The joint of boom, fin and tailplane on a light aircraft needs a smooth cover in two halves, which also takes the knock when the tail brushes tall grass in a level landing; this is the port half, 3,000 a year. Measure from the boom's rear end, on its axis. The boom is 20 mm across. The fin's foot, 12 mm thick, stands 10 mm above the axis, from 233 to 62 mm ahead; from there to 43 mm ahead it is cut 4 mm higher for the rudder's lead, and behind that the fin stands on the tailplane. Two 3 mm plywood binders, 12.9 mm in radius round the boom and 14.1 mm in half width above it, sit 33 and 7 mm ahead. The tailplane's middle, 36.5 mm wide, rests 7 mm above the axis from 38 mm ahead. Its two 6 mm carbon stays lie on the boom from the same place, held by the binders. A rubber sleeve stands 3 mm out of the boom's end, and the fin's 5 mm rod ends 14 mm below the axis, 154 mm ahead. Servo leads leave the boom's end and turn up 19 mm behind it.

The boom already carries the tail's loads, so this piece can be a light shell. Steam-moulded foam, split on the mid-plane, lets the halves close round the finished joint and glue to the boom.

It starts 247 mm ahead of the boom's end and stops 31 mm behind it, which covers the fin's foot and the turn of the leads. Half width grows to 20 mm and tapers off at both ends. The side wall is 3.6 mm.

Underneath, the shape deepens to 40.5 mm below the boom's axis, 72 mm ahead of its end. With the aircraft level, this belly meets the grass before the boom or tailplane does, so the floor there is 6 mm thick. The mould's core forms the boom's groove, a slot for the rear binder, the openings for fin and tailplane, and a 16 mm wide way for the leads across both halves. The front binder stands free in the hollow.

The model, in CadQuery:

```python
"""Port tail fairing.

x runs to port, y aft and z up; the boom's rear end, on its axis, is at x = 0, y = 889, z = 290.
"""

import math
import cadquery as cq

LENGTH = 1511
THRUST_Z = 290
GLUE = 0.1  # room for glue round a bonded piece
PLY = 3
BOOM_D = 20
BOOM_Y = (14, 889)
LINER_PROUD = 3
STAY_D = 6
STAY_X = 8.2
STAY_Y = (851, 985)
STAY_Z = THRUST_Z + math.sqrt(((BOOM_D + STAY_D + GLUE) / 2) ** 2 - STAY_X**2)
TRAILING_EDGE = 3  # the thinnest edge that the beads fill
FIN_ROOT = THRUST_Z + BOOM_D / 2 + GLUE
FIN_Y, FIN_THICK = (656, 892), 11
FAIRING = [
    (642, 13, 276, 303, 2),
    (650, 15.5, 270, 305, 2),
    (675, 18, 268, 306.5, 2),
    (715, 19.5, 266, 307, 2),
    (760, 20, 261, 307, 1.7),
    (795, 20, 253.5, 307, 1.45),
    (817, 20, 249.5, 307, 1.4),
    (838, 20, 254.5, 307, 1.45),
    (865, 19.5, 263, 307, 1.7),
    (895, 18, 272, 307, 2),
    (910, 15, 280, 306, 2),
    (920, 9, 289, 303, 2),
]
FAIRING_WALL = 3.6
TAIL_FORMERS_Y, TAIL_FORMER_WEB, TAIL_SEAT_Z = (856, 882), 2.9, 297
TAIL_LEAD_Y = 908


def block(x0, x1, y0, y1, z0, z1):
    return cq.Workplane(origin=(x0, y0, z0)).box(x1 - x0, y1 - y0, z1 - z0, centered=False)


def boom_rod(d, y0, y1):
    return cq.Workplane("XZ", origin=(0, y0, THRUST_Z)).circle(d / 2).extrude(y0 - y1)


def foil_point(f, side):
    """The point at the share f of the chord on the port (1) or starboard (-1) side of a NACA four-digit section."""
    half = 5 * FIN_THICK * (0.2969 * math.sqrt(f) - 0.126 * f - 0.3516 * f**2 + 0.2843 * f**3 - 0.1036 * f**4)
    half += TRAILING_EDGE / 2 * f
    half = max(half, TRAILING_EDGE / 2 * min(1, 10 * math.sqrt(f)))  # a thin section's nose is as blunt as its trailing edge
    return (side * half, FIN_Y[0] + f * (FIN_Y[1] - FIN_Y[0]))


def fin_root():
    points = [foil_point((k / 10) ** 2, math.copysign(1, k)) for k in range(-10, 11)]
    return (
        cq.Workplane(origin=(0, 0, FIN_ROOT - BOOM_D / 2))
        .spline(points, parameters=list(range(len(points))))
        .close()
        .extrude(30)
    )


def tail_former_room(y):
    half = STAY_X + STAY_D / 2 + TAIL_FORMER_WEB + GLUE
    return block(-half, half, y - PLY / 2 - GLUE, y + PLY / 2 + GLUE, THRUST_Z, STAY_Z + half - STAY_X)


def fairing_body(rows):
    sections = []
    for y, half, low, high, full in rows:
        points, waist = [], max(THRUST_Z + 2, (low + high) / 2)
        for k in range(16):
            c, s = math.cos(k * math.pi / 8), math.sin(k * math.pi / 8)
            power, reach = (2 / 2.6, high) if s > 0 else (2 / full, low)
            points.append(
                cq.Vector(half * math.copysign(abs(c) ** power, c), y, waist + (reach - waist) * abs(s) ** power)
            )
        outline = cq.Edge.makeSpline(points[8:] + points[:8], periodic=True, parameters=list(range(17)))
        sections.append(cq.Wire.assembleEdges([outline]))
    return cq.Workplane(obj=cq.Solid.makeLoft(sections))


def fairing_room():
    """What the core of a fairing half forms: seats for boom, fin, tailplane and their frame, and the hollow."""
    room = fairing_body([(y, half - FAIRING_WALL, low + 6, FIN_ROOT + 1, full) for y, half, low, _, full in FAIRING[2:9]])
    room = room.union(boom_rod(BOOM_D + GLUE, 600, BOOM_Y[1] + LINER_PROUD + 1))
    for y in TAIL_FORMERS_Y:
        room = room.union(boom_rod(BOOM_D + 2 * (TAIL_FORMER_WEB + 2 * GLUE), y - 2, y + 2))
    for y in TAIL_FORMERS_Y:
        room = room.union(tail_former_room(y))
    return (
        room.union(block(-8, 8, BOOM_Y[1], TAIL_LEAD_Y + 2, THRUST_Z - 3, 400))
        .union(block(-30, 30, STAY_Y[0] - 3 * GLUE, LENGTH, TAIL_SEAT_Z - GLUE, 400))
        .union(fin_root())
    )


def make_port_tail_fairing():
    port_side = block(0, 50, 600, 1000, 200, 400)
    return fairing_body(FAIRING).cut(fairing_room()).intersect(port_side)


result = make_port_tail_fairing()
```
